- Floor of a wheeled tool cabinet. Datum: corner of the 1,135 x 695 mm outline, z = 0 on the floor's upper face.
- Corner posts hang 40 mm below the floor. Keep clear for them: x 0–38 with y 0–71.8; x 0–38 with y 672.2–695; x 1,082.2–1,135 with y 670–695.
- The corner at (1,135, 0) is a round post of 26 mm outer radius, 1.2 mm thick, which starts at x = 1,078 on the long side. The end wall's inner face is at x = 1,133.8.
- Four side walls, 1.2 mm thick, stand on the floor, each with two 20 mm tongues pointing down. Centres: x = 485.4 and 1,078.6 at y = 365 and 605; y = 75.4 and 668.6 at x = 90 and 330.
- Two castor beams lie beneath, 105 mm wide, centred on y = 54 and 641, 1,130.8 mm long from x = 1.5. Their sides and ends need support.
- 8.5 kN passes from walls to beams.
- Indoors, oil and damp. 1,500 a year.

The floor has to place the side walls and tie them to two beams underneath. I fold it from one sheet of 1.5 mm DC01. Laser cutting suits 1,500 a year, because the notches and slots come with the outline and need no tool. It is powder coated after welding.

Skirts 40 mm deep run down all four sides, level with the posts' lower ends. Their inner faces touch the outer sides and both ends of the beams, so the beams can be welded there as well as under the floor. The skirts stop short at the corners, where the posts come down.

Eight slots, 1.5 x 20.6 mm, take the tongues. A 1.2 mm wall has 0.3 mm of play, enough to drop in and still stand in place for welding. At the round corner the floor runs on with a 21.8 mm radius, 3 mm clear of the post's inner face.

The part in FreeCAD (millimetres):

```python
"""Base."""

import math

import FreeCAD as App
import Part
from FreeCAD import Vector

L, W = 1135, 695
BOTTOM = 158
SILL = 198
T = 1.2
BASE_T = 1.5
RELIEF = 3  # the floor and skirts reach this far in past the outside of a post's flange, which stands on the floor
CORNER_R = 26
POST = 41
WIDE_POST = 60
DRAWER_W = 565
SLIDE_T = 13.5  # gap for a drawer slide at each side; with its sprung bayonets a 12.7 slide takes 12.7 to 14.4
JAMB = DRAWER_W / 2 + SLIDE_T
JAMB_Y = 76
JAMB_X = L - WIDE_POST + RELIEF
TONGUES = (90, 330)
TONGUE_W = 20
SLOT_PLAY = 0.3

low, far, jamb, corner = BOTTOM - SILL, L - T, T + RELIEF, CORNER_R - T - 2 * BASE_T
diagonal = math.sqrt(0.5)


def bent(plane, middle, edge, start, end, t=BASE_T):
    """Sheet running from the middle to an edge and folded down there, from start to end along the third axis."""
    inward = 1 if middle > edge else -1
    radius = 2 * t
    centre = edge + inward * radius

    def at(u, z):
        return Vector(u, start, z) if plane == "XZ" else Vector(start, u, z)

    def halfway(r):
        return at(centre - inward * r * diagonal, -radius + r * diagonal)

    outline = Part.Wire([
        Part.LineSegment(at(middle, 0), at(centre, 0)).toShape(),
        Part.Arc(at(centre, 0), halfway(radius), at(edge, -radius)).toShape(),
        Part.makePolygon([at(edge, -radius), at(edge, low), at(edge + inward * t, low), at(edge + inward * t, -radius)]),
        Part.Arc(at(edge + inward * t, -radius), halfway(radius - t), at(centre, -t)).toShape(),
        Part.makePolygon([at(centre, -t), at(middle, -t), at(middle, 0)]),
    ][0:1] + [
        Part.Arc(at(centre, 0), halfway(radius), at(edge, -radius)).toShape(),
        Part.LineSegment(at(edge, -radius), at(edge, low)).toShape(),
        Part.LineSegment(at(edge, low), at(edge + inward * t, low)).toShape(),
        Part.LineSegment(at(edge + inward * t, low), at(edge + inward * t, -radius)).toShape(),
        Part.Arc(at(edge + inward * t, -radius), halfway(radius - t), at(centre, -t)).toShape(),
        Part.LineSegment(at(centre, -t), at(middle, -t)).toShape(),
        Part.LineSegment(at(middle, -t), at(middle, 0)).toShape(),
    ])
    along = Vector(0, end - start, 0) if plane == "XZ" else Vector(end - start, 0, 0)
    return Part.Face(outline).extrude(along)


# the floor runs on into the round post
p1 = Vector(L - CORNER_R - WIDE_POST, CORNER_R, 0)
p2 = Vector(L - CORNER_R - WIDE_POST, CORNER_R - corner, 0)
p3 = Vector(L - CORNER_R, CORNER_R - corner, 0)
p4 = Vector(L - CORNER_R + corner * diagonal, CORNER_R - corner * diagonal, 0)
p5 = Vector(L - CORNER_R + corner, CORNER_R, 0)
post_floor = Part.Face(Part.Wire([
    Part.LineSegment(p1, p2).toShape(),
    Part.LineSegment(p2, p3).toShape(),
    Part.Arc(p3, p4, p5).toShape(),
    Part.LineSegment(p5, p1).toShape(),
])).extrude(Vector(0, 0, -BASE_T))

# slots place the slide walls
slot_l, slot_w = TONGUE_W + 2 * SLOT_PLAY, T + SLOT_PLAY
sides = [s * (JAMB + T / 2) for s in (-1, 1)]
back_slots = [
    Part.makeBox(slot_w, slot_l, BASE_T, Vector(JAMB_X - JAMB + x - slot_w / 2, W - y - slot_l / 2, -BASE_T))
    for x in sides for y in TONGUES
]
side_slots = [
    Part.makeBox(slot_l, slot_w, BASE_T, Vector(x - slot_l / 2, JAMB_Y + JAMB + y - slot_w / 2, -BASE_T))
    for y in sides for x in TONGUES
]

result = bent("YZ", W / 2, 0, POST - RELIEF, JAMB_X).multiFuse([
    bent("YZ", W / 2, W, POST - RELIEF, JAMB_X + jamb),
    bent("XZ", L / 2, 0, JAMB_Y - jamb, JAMB_Y + 2 * JAMB + jamb),
    bent("XZ", L / 2, far, CORNER_R, W - CORNER_R),
    post_floor,
]).removeSplitter()
result = result.cut(back_slots + side_slots).removeSplitter()
Part.show(result)
```
